A hand prosthesis is tried out on a hand-held holder made of two tubes, and this piece joins them. It must come undone by hand so that the wiring can be reached.

Positions are along the axis, from the front tube's shoulder, rearward.
- Front tube: shoulder 47 mm across; external M45 × 1 thread from 2 to 6 mm, where the tube ends.
- Rear tube: 40 mm outside, with a flange 43.4 mm across and 2 mm thick that butts on the front tube's end, from 6 to 8 mm.
- Greatest diameter 60 mm.
- Straight pull between the tubes: 450 N, if someone hangs 45 kg from the hand.
- Dry indoor use, handled daily.
- 400 a year.

The flange has to be trapped against the front tube without turning the wires behind it, which a union nut does. I turn it from 6061 tube and anodise it black for handling.

The M45 × 1 thread starts at the front and ends in a relief 45.4 mm across. Behind that a lip with a 40.4 mm bore slides over the rear tube and catches 1.5 mm of the flange all round. The lip is 2 mm thick. At 450 N it carries 3.2 N per millimetre of its root, 1.75 mm from the middle of the contact, which bends it with about 8 MPa. That is low for this alloy.

The nut is 9.5 mm long and stops 0.5 mm short of the shoulder, so it clamps the flange and not itself. At 54 mm across it stands 3.5 mm proud of the front tube, for the fingers. A straight knurl of 170 grooves, 1 mm apart and 0.25 mm deep, gives grip, and 1 mm chamfers take the edge off both ends.

CAD program (CadQuery, mm):

```python
"""Holder nut. Z is the axis and runs forward; the front tube's shoulder lies at Z = -27."""

import cadquery as cq

HOLDER_X = (-33, -27, -9)
HOLDER_THREAD = 45
NUT_D = 54
NUT_X = (-37, -27.5)
CUP_D = 40
HOLDER_WALL = 2
KNURL_TEETH, KNURL_DEPTH = 170, 0.25  # straight knurl, 1 mm pitch

CUP_FLANGE_X = HOLDER_X[0] - HOLDER_WALL


def make_holder_nut():
    """A knurled union nut, M45 x 1."""
    rear, front = NUT_X
    r, thread, bore = NUT_D / 2, HOLDER_THREAD / 2, CUP_D / 2 + 0.2
    body = (
        cq.Workplane("XZ")
        .polyline([
            (bore, rear),
            (r - 1, rear),
            (r, rear + 1),
            (r, front - 1),
            (r - 1, front),
            (thread, front),
            (thread, CUP_FLANGE_X + 2),
            (thread + 0.2, CUP_FLANGE_X + 2),
            (thread + 0.2, CUP_FLANGE_X),
            (bore, CUP_FLANGE_X),
        ])
        .close()
        .revolve(360, (0, 0, 0), (0, 1, 0))
    )
    knurl = (
        cq.Workplane("XY", origin=(0, 0, rear))
        .polarArray(r, 0, 360, KNURL_TEETH)
        .polygon(4, 2 * KNURL_DEPTH)
        .extrude(front - rear)
    )
    return body.cut(knurl)


result = make_holder_nut()
```
